A coil turnstile finds its stations with two inductive sensors that look up at the underside of its steel deck. At each station the deck needs a target where they see no steel. This part is the target.

- The sensors are M18, flush type, with a range of 5. They stand 3 below the deck and 240 apart in a straight line, both at radius 573 from the slewing axis.
- The first sensor to reach the target must stay over it until the second arrives. That is the creep distance.
- Both must be over it from 5 before the station to 5 past.
- The deck is 55 thick. It may be pocketed up to 25 deep, with the pocket milled to suit the part.
- Nothing may stand below the deck, and steel slivers must find no hollow of the target's size to lodge in.
- Oil and grease are present.
- 30 needed a year.

An inductive sensor ignores plastic, so the target is a window in the steel, filled flush. Acetal stands up to oil and hardly swells.

The pocket's length is the sensors' spacing plus 5 at each end, 250 in all. The strip is 249, which leaves 0.5 all round. One unbroken piece keeps the first sensor's signal steady throughout the creep.

The sensors trace an arc, but a straight strip is simpler to cut and to pocket. Over its length the arc wanders about 7 to either side of the centreline. With a pocket 60 wide, some 14 mm still separates an 18 mm sensor from steel at the side.

At 20 thick, the steel behind is 23 from the sensor. The two M6 screws do pass over the sensors, so they sit in holes 15 deep. Their heads, on washers 1.6 thick, are then about 10 mm away, twice the range. The outline is milled, since acetal burns under a laser and gives off formaldehyde, and the holes are drilled and sunk on the same mill.

The model, in build123d:

```python
"""Index strip. One unbroken window in the steel for each station: over one sensor it asks for creep, over both for the stop.
It is flush with the deck, so that it sweeps past nothing; its screws lie beyond the sensors' range.
Drawn upside down: the face that the sensors see is on top, at z = 0."""

from build123d import *

SENSOR_SPAN = 240
STOP_WINDOW = 5  # either side of a station, the strip lies over both sensors
INDEX_STRIP = (60, SENSOR_SPAN + 2 * STOP_WINDOW)
INDEX_CORNER = 12
INDEX_STRIP_PLAY = 1
INDEX_SCREWS = 120
INDEX_T = 20
INDEX_SINK = (13, 15)
THREAD = {4: (0.7, 4.5), 5: (0.8, 5.5), 6: (1, 6.6), 8: (1.25, 9), 10: (1.5, 11), 12: (1.75, 13.5), 16: (2, 17.5), 20: (2.5, 22), 24: (3, 26), 30: (3.5, 33)}


def pair(x=0, y=0):
    return [Pos(s * x / 2, s * y / 2) for s in (-1, 1)]


with BuildPart() as strip:
    with BuildSketch():
        RectangleRounded(*[size - INDEX_STRIP_PLAY for size in INDEX_STRIP], INDEX_CORNER)
    extrude(amount=-INDEX_T)
    with Locations(*pair(y=INDEX_SCREWS)):
        CounterBoreHole(THREAD[6][1] / 2, INDEX_SINK[0] / 2, INDEX_SINK[1])

result = strip.part
```
